A brittle ferrite ring turns inside a small generator's stator at up to 3,000 rpm. If it cracks, the pieces must not reach the stator. Design the cover that goes round it.

The ring is 41.8 mm across and 17.5 mm long. One end stands against a hub flange 43 mm across; the other faces magnetic sensors and must stay open. The stator's bore is 44 mm, on the same axis, and at least 0.4 mm must stay free all round for run-out. The cover is glued on and must let the ring's field through to the stator. It runs dry and warm. 2,000 a year are needed.

Between ring and stator there is 1.1 mm on each side for glue, cover and air. A wall of 0.5 mm with an outside of 43 mm leaves 0.1 mm for glue and 0.5 mm free, and lies flush with the hub's flange.

The wall must not lead the field round inside itself from pole to pole. That rules out plain steel, so the cover is 304 stainless, which is practically non-magnetic when annealed.

The load is small. The ring's rim moves at 314 × 0.0209 = 6.6 m/s, which gives only about 0.2 MPa of hoop stress in the ferrite, so the thin wall has ample strength to hold a cracked ring together.

The shape is a plain ring, 17.5 mm long like the magnet, so the sensor end stays uncovered. It is sawn from thin drawn tube and deburred, with no other work. The tube is ordered annealed after its last draw, since cold drawing makes 304 partly magnetic.

The model, in build123d:

```python
"""Tacho sleeve."""

from build123d import *

TACHO_MAGNET = (34, 41.8, 7, 24.5)  # bore, outside, from, to
SLEEVE_D, SLEEVE_T = 43, 0.5


def outline(*points, plane=Plane.XZ):
    """A closed sketch through points; a third number rounds that corner."""
    with BuildSketch(plane) as sketch:
        Polygon(*[p[:2] for p in points], align=None)
        for p in points:
            if len(p) > 2:
                fillet(sketch.vertices().sort_by_distance((p[0], p[1], 0))[0], p[2])
    return sketch.sketch


def band(inner, outer, start, end):
    """The half section of a plain ring."""
    return outline((inner, start), (outer, start), (outer, end), (inner, end))


inner = SLEEVE_D - 2 * SLEEVE_T
outer = SLEEVE_D
length = TACHO_MAGNET[3] - TACHO_MAGNET[2]

with BuildPart() as ring:
    revolve(band(inner / 2, outer / 2, 0, length), Axis.Z)

result = ring.part
```
